An air jet blows solder off a robot's hot tip into this box. Datum: the deck, under the tip; x right, y rear, z up.

- Tip: comes down from above on the datum axis to z 67. The iron round it is 17 mm thick and slopes by 5 to 35°. A 4 mm solder needle goes in with it, from the left at 44° to the iron.
- Nozzle: 4 mm, from the front, dipping 10°, at z 72 where y is −17. Its holder bolts on in front with two M3 at x ±7, z 59.5.
- Dross drawer: from the left, x −32 to 24, y −16 to 40.5, up to z 79.
- Air valve: inside the rear, M3 at x −2, z 47 and 63; hose and leads enter at x −2, z 17 and 31.
- Deck: M4 threads at x −6, y 49 and 69; air tube from the valve down at x 10, y 59, and on to the nozzle.
- Lid: M3 screws from above at x 8, y 59 and 109.

Stay within x −45 to 34. Hot solder splashes. 400 a year.

The drawer enters from the left, so that side stays open and the box becomes a pan lying on its side: a right wall with front, rear, top and bottom folded from it. One laser-cut sheet of 1.52 mm DC01 and four bends make it, without welding. Steel stands the hot splashes, and the drawer catches most of them.

It measures 56.5 × 139 × 81 mm and leaves the drawer about 0.5 mm at the front, right and top. The mouth in the top is 38 × 43 mm. It reaches 33 mm behind the tip's axis but only 10 mm in front, so a sloping iron leans to the rear. To the left it reaches 22 mm, for the needle.

An 8 mm slot, open at the top of the front wall, lets the nozzle through and leaves room to set its height.

The deck screws lie behind the drawer, under the top. Two 9 mm holes above them pass screw and key. Lid screws go into press-in nuts, since the sheet is too thin for a thread.

CAD program (CadQuery, mm):

```python
"""Cleaner box. A pan on its side: the right wall, with front, rear, top and bottom folded from it.

The brief's datum, on the deck under the tip, lies at (-276, -89, 135) here; the axes point the same way.
"""

import cadquery as cq

CLEAR = {3: 3.4, 4: 4.5, 5: 5.5, 6: 6.6, 8: 9}
GA16 = 1.52

DECK_TOP = 135
GROMMET_HOLE = 12.1
CLINCH_HOLE = 4.2
CASE_R = 1.5
CLEANER = (-305, -250, -107, 32, DECK_TOP, 216)
CLEANER_MOUTH = (-298, -260, -99, -56)
# Holes in the top and bottom are at (x, y), those in the front and rear at (x, z).
CLEANER_SCREWS = [(-282, y) for y in (-40, -20)]
CLEANER_LID_SCREWS = [(-268, y) for y in (-30, 20)]
VALVE = (-278, 176)
VALVE_SCREWS = [(VALVE[0], VALVE[1] + v) for v in (6, 22)]
VALVE_WAYS = [(-278, z) for z in (152, 166)]
AIR_WAY = [(-266, -30)]
NOZZLE_X = -276
NOZZLE_Z = 212
HOLDER = (11, -140, 190, 199)
HOLDER_SCREWS = [(NOZZLE_X + u, (HOLDER[2] + HOLDER[3]) / 2) for u in (-7, 7)]


def block(x0, x1, y0, y1, z0, z1):
    return cq.Workplane("XY", origin=(x0, y0, z0)).box(x1 - x0, y1 - y0, z1 - z0, centered=False)


def holes(wall, points, d):
    """Cutters through a sheet, from the workplane on its lower or rear face."""
    return wall.pushPoints(points).circle(d / 2).extrude(GA16)


x0, x1, y0, y1, z0, z1 = CLEANER
bend = GA16 + CASE_R + 0.5

# The right wall with its bends to the front and rear, then to the top and bottom
sides = (
    block(x0, x1, y0, y1, z0 + bend, z1 - bend)
    .edges("|Z and >X")
    .fillet(CASE_R + GA16)
    .cut(block(x0, x1 - GA16, y0 + GA16, y1 - GA16, z0, z1).edges("|Z and >X").fillet(CASE_R))
)
ends = (
    block(x0, x1, y0 + bend, y1 - bend, z0, z1)
    .edges("|Y and >X")
    .fillet(CASE_R + GA16)
    .cut(block(x0, x1 - GA16, y0, y1, z0 + GA16, z1 - GA16).edges("|Y and >X").fillet(CASE_R))
)
body = sides.union(ends)

for x, y in ((x0 - CASE_R, y0), (x0, y1 - GA16)):
    body = body.union(block(x, x1 - bend - 1, y, y + GA16, z0, z1))
for z in (z0, z1 - GA16):
    body = body.union(block(x0, x1 - bend - 1, y0 + GA16 + 0.4, y1 - GA16 - 0.4, z, z + GA16))

body = body.cut(block(*CLEANER_MOUTH, z1 - GA16, z1).edges("|Z").fillet(4))
body = body.cut(
    block(NOZZLE_X - 4, NOZZLE_X + 4, y0, y0 + GA16, NOZZLE_Z - 9, z1 + 5).edges("|Y").fillet(3)
)

bottom = cq.Workplane("XY", origin=(0, 0, z0))
top = cq.Workplane("XY", origin=(0, 0, z1 - GA16))
front = cq.Workplane("XZ", origin=(0, y0 + GA16, 0))
rear = cq.Workplane("XZ", origin=(0, y1, 0))
for wall, points, d in (
    (bottom, CLEANER_SCREWS, CLEAR[4]),
    (top, CLEANER_SCREWS, 9),
    (bottom, AIR_WAY, GROMMET_HOLE),
    (top, CLEANER_LID_SCREWS, CLINCH_HOLE),
    (rear, VALVE_SCREWS, CLEAR[3]),
    (rear, VALVE_WAYS, 9),
    (front, HOLDER_SCREWS, CLEAR[3]),
):
    body = body.cut(holes(wall, points, d))

result = body
```
